This part softens the end stop of a swinging forearm: it sits on a steel peg and meets a steel lug.

- Peg: 24 mm across, its axis 92 mm from the joint's axis, its top 33 mm above the ear that holds it.
- A brake disc turns with the peg; its upper face is 6 mm above the ear and must stay free of rubbing.
- Lug: 9 to 34 mm above the ear, flat sides, cut to suit the sleeve.
- Passing neighbours: a fixed housing of 64 mm radius about the joint's axis, a brake that begins at 117 mm radius, and two fixed plates whose lower edges are 37 mm above the ear; at either end of the swing the peg is clear of these plates.
- Load: 5.0 kN from a steady push, from either side: 250 N at 1,600 mm from the joint's axis, met by the lug's flat side at a lever of 80 mm.
- Replaceable without special tools; must not creep up the peg.
- Indoor air, some oil mist. 40 a year.

Polyurethane of 90 Shore A stands repeated squeezing and oil mist, and it comes as rod. Forty a year are simply turned and drilled; a mould would never pay.

From the peg's axis there are 28 mm to the housing and 25 to the brake. An outside diameter of 44 mm uses 22 of that and keeps 6 mm free on one side and 3 on the other. The wall is then 10 mm. Under 5.0 kN the pressure over the peg's width is 5,000 / (24 × 24) = 8.7 MPa.

It is 26 mm long, so with its top level with the peg's it ends 1 mm above the disc. The bore is 23.5 mm, half a millimetre under the peg, and this grip alone holds it. With the forearm at either end of its swing, a worn sleeve is pulled off and a new one pushed on; over most of the swing between, the plates leave only 4 mm above it.

The model, in build123d:

```python
"""Peg sleeve. Its lower end is on z = 0, 7 mm above the ear."""

from build123d import *

EDGE = 0.5  # lead-in on turned pieces
SOFT_TIGHT = 0.5
ELBOW_PEG_D = 24
PEG_SLEEVE = (44, 26)
X = (1, 0, 0)
Y = (0, 1, 0)
Z = (0, 0, 1)
UP = (Align.CENTER, Align.CENTER, Align.MIN)
WORLD = Location()


def at(frame, point, z=Z, x=None):
    """A place at a point of a frame, with its z and x along the given ways."""
    return frame * Location(Plane(point, x_dir=x or (Y if abs(Vector(z).X) > 0.9 else X), z_dir=z))


def boss(d, length, points, way=Z, mode=Mode.ADD):
    with Locations(*[at(WORLD, p, way) for p in points]):
        Cylinder(d / 2, length, align=UP, mode=mode)


def hole(d, depth, points, way=Z):
    boss(d, depth, points, way, Mode.SUBTRACT)


def half_section(points):
    """The face of (radius, z) points, to revolve about z."""
    return Face(Wire.make_polygon([(r, 0, z) for r, z in points]))


def stepped(start, outside, inside=(), edge=EDGE):
    """The half section of a turned piece. Each step is (diameter, z of its end); open corners get a lead-in."""
    def side(steps, way):
        sizes = [way * d for d, _ in steps]
        points, z0 = [], start
        for k, (d, z1) in enumerate(steps):
            lead = edge * (sizes[k] > max(sizes[:k], default=-1e9))
            tail = edge * (sizes[k] > max(sizes[k + 1:], default=-1e9))
            r = d / 2
            points += [(r - way * lead, z0), (r, z0 + lead)] if lead else [(r, z0)]
            points += [(r, z1 - tail), (r - way * tail, z1)] if tail else [(r, z1)]
            z0 = z1
        return points
    return half_section(side(outside, 1) + (side(inside, -1)[::-1] if inside else [(0, outside[-1][1]), (0, start)]))


with BuildPart() as part:
    revolve(stepped(0, [PEG_SLEEVE]), Axis.Z)
    hole(ELBOW_PEG_D - SOFT_TIGHT, PEG_SLEEVE[1], [(0, 0, 0)])

result = part.part
```
